Oxide dust settles in the exhaust of a crystal furnace. Through this port a brush is pushed straight across a square collector box into the pipe opposite.

- Datum: the centre of the box's flat face, 200 wide, wall 5, with a 153 hole. The port stands square on it and is joined gas-tight.
- Its outer end takes an ISO 160 centring ring (it sits in a bore of 153) and a cover 225 across and 16 thick, held 3.9 off by the ring.
- Four M10 x 35 screws on a 200 circle, at 45°, come from the cover's side. Nobody can reach a nut behind.
- A second port of this design stands on the adjacent face of the box, at right angles; the two axes meet 100 below the faces.
- Vacuum to 3 Pa, argon, abrasive dust.
- 400 a year.

The brush needs a clear way, so the bore is 153 mm from end to end, the same as the hole in the box. The port is one piece turned from a 304L ring: a neck with a 5 mm wall, equal to the box's, and a flange 225 mm across and 16 mm thick.

Its length comes from the other port. Each flange reaches 112.5 mm from its axis, but the box only 100. With a neck under about 29 mm overall the two flanges would meet at the corner. At 60 mm the back of the flange lies 144 mm from the box's axis, 31 mm beyond the other flange's rim, and the weld at the foot can be reached.

As no nut can be held, the four holes are tapped M10. A 35 mm screw leaves 15.1 mm for the 16 mm thread and does not stick out behind. The holes lie outside the neck, so they can go right through without leaking.

The model, in build123d:

```python
"""Cleaning port. Takes the centring ring of ISO 160 on its face at z = 0."""

from build123d import *

CENTRE = ((0, 0),)


def circle(d, n, start=0, about=(0, 0)):
    """n places on a pitch circle."""
    return [(about[0] + x, about[1] + y) for x, y in (polar(d / 2, start + 360 * k / n) for k in range(n))]


ISO_D = 225
ISO_T = 16
ISO_BORE = 153
COLLECTOR_WALL = 5
CLEANING_L, CLEANING_SCREWS = 60, circle(200, 4, 45)  # the port's length, and the places of its screws


def prism(sketch, a, b, axis="Z", mode=Mode.ADD):
    """Extrudes a sketch from a to b along an axis. It is drawn in (y, z) for X, (x, z) for Y and (x, y) for Z."""
    plane = {"X": Plane.YZ.offset(a), "Y": Plane.XZ.offset(-b), "Z": Plane.XY.offset(a)}[axis]
    extrude(plane * sketch, b - a, dir=plane.z_dir, mode=mode)


def outline(*corners):
    """A polygon; a third number rounds that corner."""
    points = [c[:2] for c in corners]
    clockwise = sum(p[0] * q[1] - q[0] * p[1] for p, q in zip(points, points[1:] + points[:1])) < 0
    with BuildSketch(mode=Mode.PRIVATE) as sketch:
        Polygon(*(points[::-1] if clockwise else points), align=None)
        for u, v, radius in (c for c in corners if len(c) == 3):
            fillet(sketch.vertices().sort_by_distance((u, v, 0))[0], radius)
    return sketch.sketch


def boss(d, a, b, at=CENTRE, axis="Z", mode=Mode.ADD):
    with BuildSketch(mode=Mode.PRIVATE) as sketch:
        with Locations(*at):
            Circle(d / 2)
    prism(sketch.sketch, a, b, axis, mode)


def bore(d, a, b, at=CENTRE, axis="Z"):
    boss(d, a, b, at, axis, Mode.SUBTRACT)


def turned(*profile, mode=Mode.ADD):
    """Revolves a profile of (r, z) about z."""
    revolve(Plane.XZ * outline(*profile), Axis.Z, mode=mode)


def ring(outside, inside, a, b, mode=Mode.ADD):
    turned((inside / 2, a), (outside / 2, a), (outside / 2, b), (inside / 2, b), mode=mode)


with BuildPart() as part:
    ring(ISO_BORE + 2 * COLLECTOR_WALL, ISO_BORE, -CLEANING_L, 0)
    ring(ISO_D, ISO_BORE, -ISO_T, 0)
    bore(10, -ISO_T, 0, CLEANING_SCREWS)

result = part.part
```
